- Soft moving wall of a sealed ink bag. In mm: x from the nozzle face, y from the contact wall, z from mid-width.
- Sealed all round to a polypropylene land at z 5, about 2.7 wide, just inside a frame wall. At that height the wall lies 1.9 inside a 78 × 60 body (x 13.5–91.5; its three corners away from the snout have a 14 radius) with a 13.5 × 20 snout; at the snout's front corner it steps in to y 3.2 up to x 4.5.
- Sealed in the middle, over 30 × 10 only, to a polypropylene panel, 58.6 × 40.6 with 5.2 corners, about (52.5, 30); the rest must stay free to lift. The panel's outer face moves from z 8.99 (full) to z 0.99 (empty).
- A steel cover lies at z 9.25.
- It must add little force of its own and keep air out; suction is up to 2 kPa.
- The forming line can't go under 0.25 thick.
- 500,000 a year.

Both seals are to polypropylene, so the film is polypropylene too, in an elastomeric grade round a thin EVOH air barrier. It is vacuum formed from 0.27 mm sheet to a nominal 0.26 mm wall, which just fills the gap between panel and cover. The skirt stretches most, so its thickness must be measured on the first films.

The panel starts 4 mm above the land and ends 4 mm below it, so the skirt must turn inside out. Spanning 5.1 mm across and 4 mm down takes 6.5 mm of film. The skirt is formed at 45°, which gives about 6.6 mm from land to panel: enough to reach, with little spare to crumple.

Radii of 0.8 mm at the top and 1.2 mm at the foot, measured on the ink side, keep the wall from thinning at sharp corners. The flat flange follows the frame, step included, and stays 0.4 mm clear of its wall so that it drops in easily.

CAD program (FreeCAD, mm):

```python
"""Upper film."""

from math import pi, radians, sin, tan
import FreeCAD as App
import Part
from FreeCAD import Vector

LENGTH, DEPTH, WIDTH, CORNER_R = 91.5, 60, 19.2, 14
SNOUT_L = 13.5
SNOUT_D = 20
SNOUT_R = 2
TIP_R = 1.2
HALF = WIDTH / 2
RIM = 1.1
WALL = 1.8
COVER_T = 0.35
COVER_R = 2.2
COVER_STEP, STEP_ANGLE, STEP_R = (3.9, 2.4), 75, (0.35, 1.35)  # the rim steps in at the snout's front corner: where, how steeply, and its two radii
BAND = 4.7
LAND_Z = 5
BAG_X, BAG_Y = (SNOUT_L + LENGTH) / 2, DEPTH / 2
FILM_T = 0.26
FILM_GAP, FILM_SKIRT, FILM_R, FILM_ROOT_R = 0.5, 5, 0.8, 1.2  # the skirt slopes at 45 degrees across its span, so that it turns inside out and follows the panel
PLATE_R = 4
GUARD_LAP = 1.2
GUARD_L, GUARD_W = LENGTH - SNOUT_L - 2 * (BAND + FILM_SKIRT), DEPTH - 2 * (BAND + FILM_SKIRT)
FILM_Z = HALF - COVER_T - FILM_T


def rounded(corners, z):
    """A face at height z through corners (x, y, radius)."""
    points = [Vector(x, y, z) for x, y, r in corners]
    arcs = []
    for i, (x, y, r) in enumerate(corners):
        point = points[i]
        back = (points[i - 1] - point).normalize()
        ahead = (points[(i + 1) % len(points)] - point).normalize()
        half = back.getAngle(ahead) / 2
        start, end = point + back * (r / tan(half)), point + ahead * (r / tan(half))
        middle = point + (back + ahead).normalize() * (r / sin(half) - r)
        arcs.append((start, middle, end))
    edges = []
    for i, (start, middle, end) in enumerate(arcs):
        edges.append(Part.LineSegment(arcs[i - 1][2], start).toShape())
        edges.append(Part.Arc(start, middle, end).toShape())
    return Part.Face(Part.Wire(edges))


def body_corners(inset, least=0.6):
    """The cartridge's outline, set in by inset."""
    return [(inset, inset, least), (LENGTH - inset, inset, CORNER_R - inset), (LENGTH - inset, DEPTH - inset, CORNER_R - inset),
            (SNOUT_L + inset, DEPTH - inset, CORNER_R - inset), (SNOUT_L + inset, SNOUT_D - inset, SNOUT_R + inset),
            (inset, SNOUT_D - inset, max(TIP_R - inset, least))]


def cover_corners(inset):
    """The outline inside the rim, with its step."""
    more, angle = inset - RIM, radians(STEP_ANGLE)
    x, y, radius = COVER_STEP[0] + more * tan(angle / 2), COVER_STEP[1] + more, COVER_R - more
    return [(inset, y, radius), (x, y, STEP_R[0] + more), (x + (y - inset) / tan(angle), inset, STEP_R[1] - more), *body_corners(inset, radius)[1:]]


def flat_face(shape, z):
    """The shape's level face at height z."""
    return next(f for f in shape.Faces if all(abs(v.Z - z) < 1e-4 for v in f.Vertexes))


def film_form(skin=0):
    """The room under the film, or with skin its outer side."""
    rise = FILM_Z - LAND_Z
    foot = (FILM_R + skin) * tan(pi / 8) + rise  # how far the dome's foot stands out from the panel
    land_top, top = LAND_Z + skin, FILM_Z + skin
    thickness = skin or 0.6
    bottom = land_top - thickness
    land = rounded(cover_corners(WALL + FILM_GAP), bottom).extrude(Vector(0, 0, thickness))

    dx, dy, radius = GUARD_L / 2 + foot, GUARD_W / 2 + foot, PLATE_R + GUARD_LAP + foot
    dome = rounded(
        [(BAG_X - dx, BAG_Y - dy, radius), (BAG_X + dx, BAG_Y - dy, radius),
         (BAG_X + dx, BAG_Y + dy, radius), (BAG_X - dx, BAG_Y + dy, radius)],
        bottom,
    ).extrude(Vector(0, 0, thickness + rise))
    dome = dome.makeChamfer(rise, flat_face(dome, top).Edges)

    form = land.fuse(dome).removeSplitter()
    root = min(flat_face(form, land_top).Wires, key=lambda wire: wire.Length)
    form = form.makeFillet(FILM_ROOT_R - skin, root.Edges)
    return form.makeFillet(FILM_R + skin, flat_face(form, top).Edges)


film = film_form(FILM_T).cut(film_form())

result = film
Part.show(result)
```
